- One sheet of the outer ring of a servo motor's stator. Stacked, the sheets close the magnetic circuit round twelve teeth and form the motor's outer wall.
- Datum: the motor's axis. Teeth stand every 30° from 0°, 17 mm wide, with flat ends 76.53 mm from the axis. The ring must grip these ends and hold them against 115 N m.
- Coils and insulation between the teeth reach 74.9 mm from the axis, measured along each slot's middle line, and end flat there.
- Four M6 bolts run through at 85.5 mm radius, at 22.5° and every 90° on. A 5 mm spring pin enters at the same radius, at 67.5°.
- Room: a 174 mm square. At its corners, M12 washers 24 mm across sit at 100 mm radius.
- The field alternates at 200 Hz in rated running and 267 Hz at top speed. There is no fan.
- 2,424,000 a year.

The sheet carries an alternating field and is also the housing, so it takes nearly all the width there is: 172 mm across four flats. The slants between them are 168 mm apart, which leaves 4 mm to the M12 washers.

It is M270-35A, 0.35 mm thick. At 200 Hz a 0.5 mm sheet would have twice the eddy loss, and no fan carries heat away. At millions of sheets a year, a progressive die is the only sensible process.

Twelve notches take the tooth ends. Their floors lie at 76.5 mm, 0.03 mm inside the teeth, so a heated stack shrinks onto them. The notches are 17.05 mm wide, which lets the teeth enter and still stops them from turning. Between notches the opening lies at 75 mm, just clear of the insulation, with 9 mm of iron behind it at the slants.

The bolt holes are 6.6 mm and keep 1.7 mm of steel to the slant. Four 5 mm holes line the sheets up for stacking, and one of them takes the pin.

The part in build123d (millimetres):

```python
"""Stator lamination."""

import math
from build123d import *

EDGE_R = 1
TIE_PCD, TIE_ANGLE = 171, 22.5
TIE_HOLE = 6.6
PIN_D = 5
PIN_ANGLE = 67.5
STATOR_FLATS, STATOR_SLANTS, STATOR_FLAT_W = 172, 168, 70
SHEET_T = 0.35
TEETH, TOOTH_W, SLOT_FLOOR = 12, 17, 75
NOTCH_FLOOR = 76.5
NOTCH_PLAY = 0.05


def polar(radius, angle):
    return radius * math.cos(math.radians(angle)), radius * math.sin(math.radians(angle))


def turned_by(point, angle):
    c, s = polar(1, angle)
    return point[0] * c - point[1] * s, point[0] * s + point[1] * c


def ring_of(diameter, count, first=0):
    return [polar(diameter / 2, first + 360 * k / count) for k in range(count)]


TIES = ring_of(TIE_PCD, 4, TIE_ANGLE)
STACKING_HOLES = COVER_SCREWS = ring_of(TIE_PCD, 4, PIN_ANGLE)
TOOTH_ANGLES = [360 * k // TEETH for k in range(TEETH)]


def outline(points, z=0, radius=0):
    with BuildSketch(Plane.XY.offset(z)) as flat:
        Polygon(*points, align=None)
        if radius:
            fillet(flat.vertices(), radius)
    return flat.sketch


def stator_corners(grow=0):
    """The octagon of the stator, whose four flats stand a step above its slants."""
    half, side = STATOR_FLATS / 2 + grow, STATOR_FLAT_W / 2 + grow
    step = (STATOR_SLANTS / 2 + grow) * math.sqrt(2) - side
    return [turned_by(p, 90 * k) for k in range(4) for p in ((half, side), (step, side), (side, step), (side, half))]


def mirrored(side):
    """An outline that is symmetric about X, from its half above."""
    return [(x, -y) for x, y in side] + side[::-1]


def yoke_corners():
    """Round the inside of the yoke: a notch for each tooth, and between the notches the slots' floors."""
    half, (c, s) = (TOOTH_W + NOTCH_PLAY) / 2, polar(1, 180 / TEETH)
    return [turned_by(p, a) for a in TOOTH_ANGLES for p in mirrored([((SLOT_FLOOR - half * s) / c, half), (NOTCH_FLOOR, half)])]


inside = outline(yoke_corners())

with BuildPart() as sheet:
    with BuildSketch():
        add(outline(stator_corners(), radius=EDGE_R))
        add(inside, mode=Mode.SUBTRACT)
        with Locations(*TIES):
            Circle(TIE_HOLE / 2, mode=Mode.SUBTRACT)
        with Locations(*STACKING_HOLES):
            Circle(PIN_D / 2, mode=Mode.SUBTRACT)
    extrude(amount=SHEET_T)

result = sheet.part
```
